Each motor of our drone sits on a flat adapter that joins it to a round mount, 44 mm across. Please design that adapter. All positions are from the motor's axis, with x along the arm.

- Mount: four M3 bolts at x ±9.8, y ±15.7 mm. Its rim wall supports the adapter.
- Motor: four M3 threads, 6.5 mm deep, on a cross of 16 and 19 mm diameter at 45° to x. The screws are 8 mm long and go in from the mount's side, where 3 mm is free for their heads.
- A shaft collar 7 mm across turns 1.5 mm below the motor's face.

Allow for 23 N along the shaft, either way. That is a whole rotor pair's thrust, so it covers one motor amply. The adapter must not stick out past the mount into the rotor's wash. Six per craft, 1,200 a year.

Everything here is flat, so a disc routed from laminate sheet does the job without a tool. It is 44 mm across, flush with the mount.

Thickness is 2 mm. An 8 mm screw then enters the motor by 6 mm, short of the thread's 6.5 mm depth. For strength, half of the 23 N acts on each side, 10 mm from the mount bolts. The weakest section is across the middle, where the centre hole leaves 35.5 mm of width: 11.5 × 10 / 24 mm³ = 5 MPa, low for phenolic laminate.

The centre hole is 8.5 mm, which gives the turning collar 0.75 mm all round and still leaves about 2 mm of material to the nearest screw hole. All eight screw holes are 3.2 mm. The same disc fits upper and lower motors, as the mount's bolts are symmetrical about the arm. Turning it over swaps the 16 and 19 mm diagonals, though, so the motor then fits only a quarter turn round. If its leads would point the wrong way, turn the disc over.

CAD program (build123d, mm):

```python
"""Motor disc."""

import math
from build123d import *

PLATE = 2
M3_CLEAR = 3.2
MOUNT_D, MOUNT_BOLT_R, MOUNT_BOLT_ANGLE = 44, 18.5, 58
DISC_BORE = 8.5
MOTOR_PATTERN = (16, 19)  # standard motor cross, M3
BOTH = (1, -1)


def polar(r, angle, across=0):
    """The point r out along a ray, and across to its left."""
    c, s = math.cos(math.radians(angle)), math.sin(math.radians(angle))
    return (r * c - across * s, r * s + across * c)


def corners(x, y):
    return [(i * x, j * y) for i in BOTH for j in BOTH]


MOUNT_BOLTS = corners(*polar(MOUNT_BOLT_R, MOUNT_BOLT_ANGLE))
MOTOR_HOLES = [polar(MOTOR_PATTERN[k % 2] / 2, 45 + 90 * k) for k in range(4)]

with BuildPart() as disc:
    with BuildSketch():
        Circle(MOUNT_D / 2)
        Circle(DISC_BORE / 2, mode=Mode.SUBTRACT)  # room for the shaft's tail
        with Locations(*MOUNT_BOLTS, *MOTOR_HOLES):
            Circle(M3_CLEAR / 2, mode=Mode.SUBTRACT)
    extrude(amount=PLATE)

result = disc.part
```
